The wiring space at the back of a servo motor is closed by a flat 70 mm square cover with 4 mm corner radii, and the joint must keep out dust, oil mist and light splashes at up to about 85 °C. The housing's end face, centred on the motor's axis, has an opening 53 mm wide in x and 62 mm in y (56 mm over the middle 13 mm), widened to 62 mm in x over the middle 25 mm, and four M3 screws at (±29.5, ±29.5) draw the cover down; 600 seals are needed a year, and the cover comes off for service. Four 6 mm counterbores, for the screws that hold the housing itself, open in the same face at (±30.5, ±22) and must be covered too.

Oil mist points to nitrile, and a flat joint needs only a flat gasket, cut in one stroke of a steel-rule die. It is 0.5 mm thick and is squeezed to 0.4, so the cover stays close to the metal.

The outline follows the cover. The window is a plain 53 × 62 mm rectangle with 6 mm corners. It ignores the two side pockets of the opening, where the gasket overhangs by 4.5 mm but still lies on the 4 mm wall outside them. That keeps two sides 8.5 mm wide, so the piece holds its shape when it is laid on. These sides also cover the four counterbores, where the face is narrowest: 1.5 mm is left outside each and 1 mm inside.

The holes are 3.4 mm and place it on the screws.

CAD program (FreeCAD, mm):

```python
"""Cover gasket."""

import FreeCAD as App
import Part
from FreeCAD import Vector

M3_CLEAR = 3.4
GASKET_T = 0.5
FRAME, BODY_R = 70, 4
CORNER_PITCH = 59
WALL = 4
CAVITY_R = 6
CORNER_BOSS_X = 26.5
GASKET_WINDOW = (2 * CORNER_BOSS_X, FRAME - 2 * WALL)


def corners(dx, dy):
    return [(sx * dx / 2, sy * dy / 2) for sx, sy in ((1, 1), (-1, 1), (-1, -1), (1, -1))]


def rounded_plate(dx, dy, radius):
    plate = Part.makeBox(dx, dy, GASKET_T, Vector(-dx / 2, -dy / 2, 0))
    upright = [e for e in plate.Edges if e.BoundBox.ZLength > GASKET_T / 2]
    return plate.makeFillet(radius, upright)


CORNER_SCREWS = corners(CORNER_PITCH, CORNER_PITCH)

gasket = rounded_plate(FRAME, FRAME, BODY_R)
gasket = gasket.cut(rounded_plate(*GASKET_WINDOW, CAVITY_R))
for x, y in CORNER_SCREWS:
    gasket = gasket.cut(Part.makeCylinder(M3_CLEAR / 2, GASKET_T, Vector(x, y, 0)))

result = gasket
Part.show(result)
```
